Design the removable front of a wall charger's mains case (20,000 a year; IP65, −20 to +50 °C, 20 J blows), with X from the centre line, Y from the charger's lower edge and Z from the wall. The rear box meets it at Z 62 with a tongue 2 mm wide and 2.8 high round a 159 × 371 line (R14, centre Y 205), a 4 mm sponge cord and M4 threads at X ±88, Y 75, 210 and 345. A 100 mm socket ring, pushed by the plug with 100 N, seats at Y 193, Z 105.5, facing 35° down, with finger room below, round a 57.4 mm contact body and screws at ±28 × ±28; a cover 200 mm wide, whose 2 mm sides bow in by 6.5 mm toward its top and foot, hooks behind the top edge at Y 392 and takes M3 screws from below at X ±50, Z 107; four lights and a 27 × 14 button show at Y 263–302. Inside, 2.9 mm thread-forming screws hold the lights' board at X ±26, Y 263 and 303, and three cable tie saddles at X 60, Y 295, at X −55, Y 270 and at X −36, Y 335, all seated at Z 111.5.

The part closes a mains case, holds a slanted socket and must survive 20 J at −20 °C, so it is injection moulded in tough, flame-retardant PC V0 with 3 mm walls. A groove 5.5 mm deep takes cord and tongue: 5.5 − 2.8 leaves 2.7 mm, which squeezes the 4 mm cord by 32%. The six M4 screws pass through a 2.5 mm flange outside the groove, so their holes need no seal.

The seat is moulded at 35°. Of the plug's push, 100 × cos 35° = 82 N presses the housing onto the box. The four 3.8 mm socket screw holes are drilled, because they lie at 35° to the mould's pull. Below the socket the face slopes back from Z 122 to Z 107 to make room for the plug, and a round hollow of 21.5 mm radius admits the finger. A ribbed chin reaches down to Y 2.5 and holds the threaded inserts for the cover's two screws.

The model, in CadQuery:

```python
"""Front housing."""

from math import copysign, cos, radians, sin, tan
import cadquery as cq

WIDTH, HEIGHT, DEPTH = 200, 420, 130
WALL = 3
DRAFT = 1
LEAST_DRAFT = 0.55
ROOT, TIGHT_ROOT = 1.25, 0.75  # radii in the mouldings' inside corners
BOSS = 6.5
BOSS_HOLE = 2.4
SKIN = 2.5
COVER_BACK = 56
PEAK_R = 19
LOW_PEAK = DEPTH - PEAK_R
BOW = 6.5
CHEEK = 2
HOOK_Y = 390
GATE_ROOM = 0.7
COVER_SCREWS = [(x, 107) for x in (-50, 50)]
SEAL_W, SEAL_H, SEAL_R, BOX_Y = 159, 371, 14, 205
BOX_BOTTOM = BOX_Y - (SEAL_H + WALL) / 2
SPLIT = 62
FLANGE = 2.5
CORD = 4
GROOVE = 5.5
LID_SCREWS = [(x, y) for x in (-88, 88) for y in (75, 210, 345)]
CHIN = [(BOX_BOTTOM - WALL, SPLIT), (SKIN, 100), (SKIN, LOW_PEAK), (SKIN + 4, LOW_PEAK), (SKIN + 4.2, 97), (BOX_BOTTOM, SPLIT)]
CHIN_W, CHIN_RIBS = 126, (-50, 0, 50)
SHROUD_Y, FLANGE_Y, FLANGE_W = 42, (60, HOOK_Y + 2), WIDTH - 2 * (CHEEK + 0.3 + GATE_ROOM)
FACE, FACE_LOW, FACE_EDGE, DIP, DIP_R = 122, 107, 6, (108, 170), (30, 150)
POD_BLEND, DISH_BLEND = 8, 1.2
POD = [(-25, 85, 57.5, 2), (2, 54, 54, 2)]
DISH = [(0, 50.7, 50.7, 2), (55, 57.5, 62, 3.6)]
SCOOP, SCOOP_R, SCOOP_FLARE, SCOOP_BLEND = (0, 148, 93), 21.5, 15, 4  # finger room below the socket ring
BUTTON_Y = 295
BUTTON = (BUTTON_Y + 7, (13, BUTTON_Y + 5), (13.5, BUTTON_Y), (13, BUTTON_Y - 5), BUTTON_Y - 7, 2.5)
DOT = 4
DOTS = [(0, 285 - 6.5 * k) for k in range(4)]
LIGHT_Y = 283
LAMP_Z = FACE - WALL - 7.5
LAMP_SCREWS = [(x, LIGHT_Y + y) for x in (-26, 26) for y in (-20, 20)]
SADDLES = {"power": (60, 295), "signal": (-55, 270), "panel": (-36, 335)}
TILT = 35
SEAT = cq.Plane((0, 193, 105.5), (1, 0, 0), (0, -sin(radians(TILT)), cos(radians(TILT))))
SOCKET_SCREWS, SOCKET_HOLE = [(x, y) for x in (-28, 28) for y in (-28, 28)], 3.8
WELL_R = 25.9
BODY_WALL = 2.5


def prism(w, h, r, z0, z1, draft=0, x=0, y=0):
    """A plate from z0 to z1, narrowing toward z1 by the draft."""
    outline = cq.Sketch().rect(w, h)
    if r:
        outline = outline.vertices().fillet(r).reset()
    plane = cq.Plane((x, y, z0), (1, 0, 0), (0, 0, z1 - z0))
    return cq.Workplane(plane).placeSketch(outline).extrude(abs(z1 - z0), taper=draft)


def posts(places, d, z0, z1, draft=0):
    """Round bosses or holes, d across at z0."""
    end = d / 2 - abs(z1 - z0) * tan(radians(draft))
    post = (
        cq.Workplane("XZ")
        .polyline([(0, z0), (d / 2, z0), (end, z1), (0, z1)])
        .close()
        .revolve(360, (0, 0), (0, 1))
        .val()
    )
    return cq.Workplane().pushPoints(places).eachpoint(lambda at: post.moved(at), True)


def roots(part, z):
    """The edges round all that stands on the flat faces at a height."""
    flats = [f for f in part.faces("|Z").vals() if abs(f.Center().z - z) < 0.01]
    return part.newObject([e for f in flats for w in f.innerWires() for e in w.Edges()])


def seams(part, *bodies):
    """The part's edges that none of the bodies had before they met."""
    old = cq.Compound.makeCompound([e for body in bodies for e in body.edges().vals()])
    return part.edges().filter(
        lambda e: cq.Vertex.makeVertex(*e.positionAt(0.4).toTuple()).distance(old) > 0.001
    )


def across(corners, width=WIDTH + 10):
    """A side view, drawn in (Y, Z), extruded across the product."""
    return cq.Workplane("YZ", origin=(-width / 2, 0, 0)).polyline(corners).close().extrude(width)


def bow(inset, past=10):
    """Two cones, one for each of the bowed sides, which close in slightly toward the front."""
    sag = BOW * (1 + 2 * past / HEIGHT) ** 2
    x = WIDTH / 2 - inset + past * tan(radians(LEAST_DRAFT))
    r = ((HEIGHT / 2 + past) ** 2 + sag**2) / (2 * sag)
    h = DEPTH - COVER_BACK + 2 * past
    return [
        cq.Workplane(
            obj=cq.Solid.makeCone(
                r,
                r - h * tan(radians(LEAST_DRAFT)),
                h,
                cq.Vector(side * (x - r), HEIGHT / 2, COVER_BACK - past),
            )
        )
        for side in (-1, 1)
    ]


def shield(top, shoulder, waist, foot, bottom, r, grow=0):
    """A window through the face: four arcs with round corners."""
    right = [(x + grow, y + way * grow) for (x, y), way in ((shoulder, 0.8), (waist, 0), (foot, -0.8))]
    left = [(-x, y) for x, y in right]
    return (
        cq.Workplane(origin=(0, 0, FACE - WALL))
        .moveTo(*right[0])
        .threePointArc(right[1], right[2])
        .threePointArc((0, bottom - grow), left[2])
        .threePointArc(left[1], left[0])
        .threePointArc((0, top + grow), right[0])
        .close()
        .extrude(WALL)
        .edges("|Z")
        .fillet(r + grow)
    )


def seal_line(grow, z0, z1, draft):
    return prism(SEAL_W + 2 * grow, SEAL_H + 2 * grow, SEAL_R + grow, z0, z1, draft, y=BOX_Y)


def behind_face(lift=0):
    """All behind the housing's face, which dips under the socket to make room for the plug."""
    body = across([(0, 0), (HEIGHT, 0), (HEIGHT, FACE), (DIP[1], FACE), (DIP[0], FACE_LOW), (0, FACE_LOW)])
    for y, z, r in zip(DIP, (FACE_LOW, FACE), DIP_R):
        body = body.edges(cq.selectors.NearestToPointSelector((0, y, z))).fillet(r)
    return body.translate((0, 0, lift))


def flare(rows, grow, drop):
    """A smooth body about the socket's axis through two rounded sections."""
    sections = []
    for z, a, b, n in rows:
        full = [[copysign(abs(f(radians(t))) ** (2 / n), f(radians(t))) for f in (sin, cos)] for t in range(180, 540, 15)]
        points = [SEAT.toWorldCoords(((a + grow) * u, (b + grow) * v, z - drop)) for u, v in full]
        sections.append(cq.Wire.assembleEdges([cq.Edge.makeSpline(points, periodic=True)]))
    return cq.Workplane(obj=cq.Solid.makeLoft(sections, True))


def scoop(grow):
    """A round-bottomed hollow in the dish, as deep as the seat."""
    r = SCOOP_R + grow
    middle, end = radians(-(90 + SCOOP_FLARE) / 2), radians(-SCOOP_FLARE)
    above_seat = cq.Workplane(SEAT).workplane(offset=-grow).rect(2 * WIDTH, 2 * WIDTH).extrude(WIDTH)
    return (
        cq.Workplane("YZ", origin=SCOOP)
        .moveTo(0, -r)
        .threePointArc((r * cos(middle), r * sin(middle)), (r * cos(end), r * sin(end)))
        .polarLine(SCOOP_R, 90 - SCOOP_FLARE)
        .hLineTo(0)
        .close()
        .revolve(360, (0, 0), (0, 1))
        .intersect(above_seat)
    )


def housing_form(inset):
    """The front housing's outside, or with the wall as inset its room: a pod over the socket and a dish under it."""
    front = cq.Workplane(origin=(0, BOX_Y, FACE - inset - 1)).rect(WIDTH, HEIGHT).extrude(DEPTH)
    pod = flare(POD, -inset, inset).faces("%PLANE").faces(">Z").edges().fillet(2).intersect(front)
    hollow = flare(DISH, 0.85 * inset, inset)
    if inset:
        hollow = hollow.faces("%PLANE").faces("<Z").edges().fillet(TIGHT_ROOT + inset)

    form = seal_line(-CORD / 2 - inset, SPLIT, DEPTH, 1.5).intersect(behind_face(-inset))
    form = (
        form.edges()
        .filter(
            lambda e: e.BoundingBox().zmin > SPLIT + 1
            and not (abs(e.Center().x) < 1 and SHROUD_Y < e.Center().y < BOX_Y)
        )
        .fillet(FACE_EDGE - inset)
    )
    form = roots(form.union(pod), FACE - inset).fillet(POD_BLEND + inset)
    form = seams(form.cut(hollow), form, hollow).fillet(ROOT if inset else DISH_BLEND)

    bowl = scoop(inset)
    if inset:
        return form.cut(bowl)
    form = (
        seams(form.cut(bowl), form, bowl)
        .filter(lambda e: SEAT.toLocalCoords(e.positionAt(0.5)).z > 1)
        .fillet(SCOOP_BLEND)
    )
    seat = form.faces("%PLANE").faces(cq.selectors.NearestToPointSelector(SEAT.origin.toTuple()))
    return seat.edges().fillet(TIGHT_ROOT)


def housing_moulding():
    core = seal_line(GROOVE * tan(radians(DRAFT)) - CORD / 2 - 0.2, SPLIT + GROOVE, SPLIT, DRAFT)
    groove = seal_line(CORD / 2 + 0.2, SPLIT, SPLIT + GROOVE, DRAFT).cut(core).faces(">Z").edges().fillet(ROOT)

    flange = prism(FLANGE_W, FLANGE_Y[1] - FLANGE_Y[0], 0, SPLIT, SPLIT + FLANGE, y=sum(FLANGE_Y) / 2)
    for side in bow(CHEEK + 0.3):
        flange = flange.intersect(side)
    rim = seal_line(CORD / 2 + 2.4, SPLIT, SPLIT + GROOVE + FLANGE, DRAFT)
    p = (
        seams(flange.union(rim), flange, rim)
        .filter(lambda e: e.Center().z > SPLIT + FLANGE - 0.1)
        .fillet(ROOT)
    )
    p = roots(p.union(housing_form(0)), SPLIT + GROOVE + FLANGE).fillet(ROOT)

    p = p.union(across(CHIN).intersect(prism(CHIN_W, 60, 0, SPLIT, DEPTH, DRAFT)))
    gusset = across([CHIN[5], CHIN[4], (SHROUD_Y, CHIN[4][1]), (SHROUD_Y, SPLIT)]).translate((0, -1, 0))
    rib_foot = 1.3 + 2 * (CHIN[4][1] - SPLIT) * tan(radians(LEAST_DRAFT))
    for x in CHIN_RIBS:
        p = p.union(gusset.intersect(prism(rib_foot, 60, 0, SPLIT, CHIN[4][1], LEAST_DRAFT, x)))

    p = p.cut(housing_form(WALL)).cut(groove)
    p = p.cut(posts(LID_SCREWS, 8, SPLIT + FLANGE, SPLIT + GROOVE))
    p = p.cut(posts(LID_SCREWS, 4.5, SPLIT, SPLIT + FLANGE))
    p = p.cut(cq.Workplane("XZ").pushPoints(COVER_SCREWS).circle(4 / 2).extrude(-10))
    p = p.union(posts([*LAMP_SCREWS, *SADDLES.values()], BOSS, FACE - WALL, LAMP_Z, DRAFT))
    p = p.cut(posts([*LAMP_SCREWS, *SADDLES.values()], BOSS_HOLE, LAMP_Z, FACE - 2))
    p = p.cut(shield(*BUTTON, 0.3).union(prism(DOT + 0.6, 30, 2, FACE - WALL, FACE, y=DOTS[1][1] - 0.5)))
    return p.cut(socket_opening())


def socket_opening():
    """The contact body's way through the slanted seat, drawn along the mould's pull."""
    r, slant = WELL_R + BODY_WALL + 0.5, WALL * sin(radians(TILT)) / 2
    depth = r * cos(radians(TILT)) + slant
    return (
        cq.Workplane(origin=(SEAT.origin + cq.Vector(0, slant, -25)).toTuple())
        .ellipse(r, depth)
        .workplane(offset=50)
        .ellipse(r + 0.5, depth + 0.5)
        .loft(ruled=True)
    )


socket_holes = (
    cq.Workplane(SEAT)
    .workplane(offset=-WALL - 1)
    .pushPoints(SOCKET_SCREWS)
    .circle(SOCKET_HOLE / 2)
    .extrude(WALL + 2)
)

result = housing_moulding().cut(socket_holes)
```
